Subject: worm wheel for the tilt drive of a hand-cranked rotary table, 300 a year.

A 10:1 stage comes before it, and one turn of the crank must tilt the head by 1°. The worm is nitrided steel, right-handed and single-start, with module 2.5, a pitch diameter of 28 mm, an outside diameter of 33 mm and an axial pitch of 7.885 mm. Its axis crosses the tilt axis at a distance of 59.18 mm, 5 mm beyond the end face of the trunnion that carries the wheel.

The trunnion is 63.96 mm across. A 10 mm pin stands 12 mm out of its end at 22 mm radius. On the same radius, 60 and 120° to each side of the pin, are holes for M8 screws.

The chamber is 100 mm in diameter and runs from 7 mm behind the trunnion's end to 27 mm beyond it, and holds fluid grease. Overhanging work puts 80 N m on the wheel. Backlash should be about 0.1 mm.

One degree a turn after a 10:1 stage needs 360 / 10 = 36 teeth. With the worm's pitch this gives a pitch diameter of 36 × 7.885 / π = 90.4 mm.

The wheel is aluminium bronze, CuAl10, because it slides under load on a hard steel worm, where a steel wheel could seize. The blank is turned and the teeth are milled, with round roots that suit a ball cutter.

The face is 20 mm wide and hollowed to follow the worm, so each tooth bears along a line and not at a point. The load at the teeth is 80 / 0.0452 = 1.8 kN. The outside is 96.9 mm, which leaves 1.6 mm all round in the chamber.

A 64 mm recess, 5 mm deep, centres the wheel on the trunnion and puts the middle of its face on the worm's axis. The 15 mm web behind it takes the drive pin in a 10.03 mm hole: 80 / 0.022 = 3.6 kN, or 30 MPa on the bronze. Four 9 mm holes pass the screws.

The part in CadQuery (millimetres):

```python
"""Tilt gear. The tilt axis is z; z = 0 is the middle of the face, 5 mm beyond the trunnion's end, and the trunnion enters from below."""

import cadquery as cq
from math import acos, asin, atan2, cos, degrees, hypot, pi, radians, sin, sqrt, tan

SLIP = 0.03
PIN_D = 10
TRUNNION_D = 64
SCREW_HOLE_D = 9
GEAR_RECESS = 5

# A right-handed worm and its throated wheel, 20 degree pressure angle.
MODULE = 2.5
TEETH = 36
STARTS = 1
WORM_D = 28
FACE = 20
BACKLASH = 0.1

HELIX = degrees(asin(STARTS * MODULE / WORM_D))
PITCH = pi * MODULE / cos(radians(HELIX))
LEAD = STARTS * PITCH
WHEEL_D = TEETH * PITCH / pi
CENTRES = (WHEEL_D + WORM_D) / 2
WORM_TIP = WORM_D + 2 * MODULE
WHEEL_TIP = WHEEL_D + 2 * MODULE
WHEEL_OUTSIDE = WHEEL_TIP + 0.6 * MODULE


def gap_width(d):
    """Width of the worm's groove at diameter d."""
    return PITCH / 2 + (d - WORM_D) * tan(radians(20))


def polar(r, angle):
    return r * cos(radians(angle)), r * sin(radians(angle))


TRUNNION_SCREWS, TRUNNION_PIN = [polar(22, a) for a in (60, 120, 240, 300)], (22, 0)


def flank(z, way):
    """One side of a tooth gap in the plane z, from root to tip: what the worm's thread sweeps as the wheel rolls along it."""
    pitch_r, crest = WHEEL_D / 2, sqrt((WORM_TIP / 2 + 0.1) ** 2 - z**2)
    thread = []
    for k in range(1000):
        x = crest * (1 - k / 1200)
        half_width = (PITCH + BACKLASH - gap_width(2 * hypot(x, z))) / 2
        thread.append((CENTRES - x, half_width + way * LEAD * atan2(z, x) / (2 * pi)))

    def swept(r):
        return max(y / pitch_r + abs(acos(x / r) - sqrt(r**2 - x**2) / pitch_r) for x, y in thread if x <= r)

    root, top = CENTRES - crest, WHEEL_OUTSIDE / 2 + 0.1
    radii = [root + (top - root) * (k / 6) ** 1.5 for k in range(7)]
    return [cq.Vector(*polar(r, way * degrees(swept(r))), z) for r in radii]


def gap_section(z):
    """The round-bottomed outline of a tooth gap in the plane z."""
    left, right = flank(z, 1), flank(z, -1)[::-1]
    foot = (left[0] + right[-1]) / 2
    root = foot - cq.Vector(foot.x, foot.y, 0).normalized() * (MODULE / 4)
    beyond = cq.Vector(WHEEL_OUTSIDE / 2 + 1, 0, z)
    return cq.Wire.assembleEdges([
        cq.Edge.makeSpline(left, parameters=list(range(7))),
        cq.Edge.makeLine(left[-1], beyond),
        cq.Edge.makeLine(beyond, right[0]),
        cq.Edge.makeSpline(right, parameters=list(range(7))),
        cq.Edge.makeThreePointArc(right[-1], root, left[0]),
    ])


# The turned blank, with its recess for the trunnion and the holes
blank = (
    cq.Workplane("XY")
    .cylinder(FACE, WHEEL_OUTSIDE / 2)
    .faces("<Z").workplane()
    .hole(TRUNNION_D, GEAR_RECESS)
    .faces(">Z").workplane()
    .pushPoints(TRUNNION_SCREWS)
    .hole(SCREW_HOLE_D)
    .faces(">Z").workplane()
    .pushPoints([TRUNNION_PIN])
    .hole(PIN_D + SLIP)
)

# The throat and the tooth gaps; a tooth stands on +x in the middle of the face
throat = cq.Solid.makeTorus(CENTRES, WORM_D / 2 - MODULE)
gap = cq.Solid.makeLoft([gap_section(k * (FACE + 0.4) / 6) for k in range(-3, 4)])
gaps = (
    cq.Workplane("XY")
    .polarArray(0, 180 / TEETH, 360, TEETH)
    .eachpoint(lambda loc: gap.moved(loc))
)

result = blank.cut(throat).cut(gaps)
```
